A thin servo needs a lid over its gears that also fixes it in the wing. Datum: middle of the lid's joint face, z up; 30.1 × 10 mm, R1, top at z 10.

- Output shaft, x −8.8: bearing 5 × 8 × 2 with its lower face at z 7.5, 190 N radial at stall. A 4.97 mm spline passes out.
- Bush Ø2.515 × 2, x −3.1, from z 7.5, pressed in.
- Gear pin, x 2.3: shank Ø2.015 × 3 pressed in, collar seated at z 5.5.
- Wheels up to Ø8.76 on the centreline; gears reach z 7.5.
- The deck below fits a cavity 9 wide with round ends centred at x ±8.8.
- Four M1.6 × 20 screws from above, pattern 27.3 × 7.2, heads 2.8 × 1.1, reaching 3.1 mm into the section 7.9 mm below.
- Wing frame: M3 screws at x ±18.2, z 6.1, in 2 mm slots; 19 N each across the body, 81 N lengthwise between them. Pocket 47 × 11 mm.
- 5,000 a year, light.

Wheels of 8.76 mm in a 10 mm body decide the walls: a 9 mm gear room leaves 0.12 mm of air and 0.5 mm of metal each side. Walls that thin, beside a bearing with 190 N on it, call for metal. I mill the lid from 6061-T6.

The bearing seat is 7.99 mm for a light press fit, relieved 0.1 mm over the inner ring so that this turns freely. Between it and the bush 0.45 mm of wall remains. The pin stands in a 3.6 mm boss that comes down to its collar, with a hole reamed 3.2 mm deep.

Open corner recesses, 3 × 3 × 1 mm, take the screw heads and set the screws' reach. At the other end the roof is thinned to 0.6 mm to save weight, keeping 0.8 mm from the recesses.

The lugs are 1.8 mm thick and 7.8 high. If one slot takes all 81 N on its outer strip, 1.2 mm wide, 81 × 6.2 / 8 gives 145 MPa in bending, about half of yield. Slots of 3.2 × 6.2 mm allow for the frame's tolerance.

CAD program (FreeCAD, mm):

```python
"""Top case. Lid of the gear train, with the two side lugs. Origin: middle of its seam."""

import FreeCAD as App
import Part
from FreeCAD import Vector

BODY_L, BODY_T, CORNER_R, EDGE_BREAK = 30.1, 10, 1, 0.15
TOP_H = 10
LUG_T, LUG_HOLE_W = 1.8, 3.2
LUG_SPAN, LUG_H, LUG_R, LUG_ROOT_R = 42, 7.8, 1, 0.3
LUG_HOLE_L, LUG_HOLE_PITCH = 6.2, 36.4
RECESS_W, RECESS_R, RECESS_DEPTH = 3, 1.6, 1
SPLINE_HOLE_D = 5.2
SCREW_PITCH_X = 27.3
SCREW_PITCH_Y = 7.2
SCREW_HOLE_D = 1.7
MODULE = 0.3
PINION_TEETH = {1: 7, 2: 8, 3: 10, 4: 10, 5: 10}
WHEEL_TEETH = {1: 23, 2: 28, 3: 26, 4: 26, 5: 28}
FACE_W = {1: 0.6, 2: 0.6, 3: 0.9, 4: 1.5, 5: 3.3}
FIRST_LEVEL = -0.3
LEVEL_GAP = 0.2
LEVEL = {mesh: FIRST_LEVEL + sum(FACE_W[k] + LEVEL_GAP for k in range(1, mesh)) for mesh in FACE_W}  # over the deck
CENTRES = {mesh: MODULE * (PINION_TEETH[mesh] + WHEEL_TEETH[mesh]) / 2 for mesh in FACE_W}
OUTPUT_X = -8.8
AXIS_B_X = OUTPUT_X + CENTRES[5]
AXIS_A_X = AXIS_B_X + CENTRES[2]
HUB_H = 0.1
LEAD_IN = 0.1
PIN_SHANK_D = 2
BUSH_D = 2.5
BUSH_L = 2
UPPER_BEARING = (5, 8, 2, 5.8, 7.2)  # MR85, the largest that leaves a wall beside the upper bush
HOUSING_GRIP = 0.01
ROOM_R, CEILING = 4.5, LEVEL[5] + FACE_W[5] + HUB_H
BOSS_D, BOSS_Z, PIN_REAM_DEPTH, PIN_DRILL_D, PIN_DRILL_DEPTH = 3.6, 5.5, 3.2, 1.8, 3.8
LOFT_R, LOFT_L, ROOF_T = 3.4, 0.6, 0.6  # the loft keeps clear of the screw heads' recesses
RING_RELIEF = 0.1


def rounded_block(length, width, height, radius, centre):
    """Block with rounded upright edges, on the centre of its base."""
    block = Part.makeBox(length, width, height, centre - Vector(length / 2, width / 2, 0))
    return block.makeFillet(radius, [e for e in block.Edges if e.BoundBox.ZLength > height / 2])


def slot(start, end, radius, depth):
    """Slot around two centres, extruded by the vector depth."""
    tip = (end - start).normalize() * radius
    side = depth.cross(tip).normalize() * radius
    outline = Part.Wire([
        Part.LineSegment(start - side, end - side).toShape(),
        Part.Arc(end - side, end + tip, end + side).toShape(),
        Part.LineSegment(end + side, start + side).toShape(),
        Part.Arc(start + side, start - tip, start - side).toShape(),
    ])
    return Part.Face(outline).extrude(depth)


lug_z = TOP_H - LUG_H
body = rounded_block(BODY_L, BODY_T, lug_z, CORNER_R, Vector(0, 0, 0))
lugs = rounded_block(BODY_L, BODY_T, LUG_H, CORNER_R, Vector(0, 0, lug_z))
lugs = lugs.fuse(Part.makeBox(LUG_SPAN, LUG_T, LUG_H, Vector(-LUG_SPAN / 2, -LUG_T / 2, lug_z))).removeSplitter()
roots = [
    e for e in lugs.Edges
    if e.BoundBox.ZLength > LUG_H / 2
    and abs(e.CenterOfMass.y) < LUG_T
    and abs(e.CenterOfMass.x) < LUG_HOLE_PITCH / 2
]
lugs = lugs.makeFillet(LUG_ROOT_R, roots)
across = [
    e for e in lugs.Edges
    if e.BoundBox.YLength > LUG_T / 2 and abs(e.CenterOfMass.x) > LUG_SPAN / 2 - 0.01
]
lugs = lugs.makeFillet(LUG_R, across)
case = body.fuse(lugs).removeSplitter()

half_slot = Vector(0, 0, (LUG_HOLE_L - LUG_HOLE_W) / 2)
for x in (-LUG_HOLE_PITCH / 2, LUG_HOLE_PITCH / 2):
    middle = Vector(x, -LUG_T, TOP_H - LUG_H / 2)
    case = case.cut(slot(middle - half_slot, middle + half_slot, LUG_HOLE_W / 2, Vector(0, 2 * LUG_T, 0)))

# Screw heads lie in open corner recesses
corners = [(i, j) for i in (-0.5, 0.5) for j in (-0.5, 0.5)]
for i, j in corners:
    corner = Vector(i * BODY_L, j * BODY_T, TOP_H - RECESS_DEPTH)
    case = case.cut(rounded_block(2 * RECESS_W, 2 * RECESS_W, RECESS_DEPTH, RECESS_R, corner))
along = [
    e for e in case.Edges
    if e.CenterOfMass.z > TOP_H - 0.01 and abs(e.CenterOfMass.y) > BODY_T / 2 - 0.01
]
case = case.makeChamfer(EDGE_BREAK, along)
for i, j in corners:
    case = case.cut(Part.makeCylinder(SCREW_HOLE_D / 2, TOP_H, Vector(i * SCREW_PITCH_X, j * SCREW_PITCH_Y, 0)))

# Gear room, the boss that holds the gear pin, and a loft that saves weight
gear_room = slot(Vector(OUTPUT_X, 0, 0), Vector(-OUTPUT_X, 0, 0), ROOM_R, Vector(0, 0, CEILING))
boss = Part.makeCylinder(BOSS_D / 2, CEILING - BOSS_Z, Vector(AXIS_A_X, 0, BOSS_Z))
case = case.cut(gear_room.cut(boss))
loft = slot(
    Vector(-OUTPUT_X - LOFT_L / 2, 0, CEILING),
    Vector(-OUTPUT_X + LOFT_L / 2, 0, CEILING),
    LOFT_R,
    Vector(0, 0, TOP_H - ROOF_T - CEILING),
)
case = case.cut(loft)

# Bearing seat, relieved over the inner ring, and the seats of the upper bush and the gear pin
_, outside, width, _, ring_bore = UPPER_BEARING
up = Vector(0, 0, 1)
output = Vector(OUTPUT_X, 0, CEILING)
bush = Vector(AXIS_B_X, 0, CEILING)
pin = Vector(AXIS_A_X, 0, BOSS_Z)
for seat in (
    Part.makeCylinder((outside - HOUSING_GRIP) / 2, width, output),
    Part.makeCone(outside / 2 + LEAD_IN, outside / 2 - LEAD_IN, 2 * LEAD_IN, output, up),
    Part.makeCylinder(ring_bore / 2, width + RING_RELIEF, output),
    Part.makeCylinder(SPLINE_HOLE_D / 2, TOP_H - CEILING, output),
    Part.makeCylinder(BUSH_D / 2, BUSH_L, bush),
    Part.makeCone(BUSH_D / 2 + LEAD_IN, BUSH_D / 2, LEAD_IN, bush, up),
    Part.makeCylinder(PIN_SHANK_D / 2, PIN_REAM_DEPTH, pin),
    Part.makeCone(PIN_SHANK_D / 2 + LEAD_IN, PIN_SHANK_D / 2, LEAD_IN, pin, up),
    Part.makeCylinder(PIN_DRILL_D / 2, PIN_DRILL_DEPTH, pin),
):
    case = case.cut(seat)

result = case.removeSplitter()
Part.show(result)
```
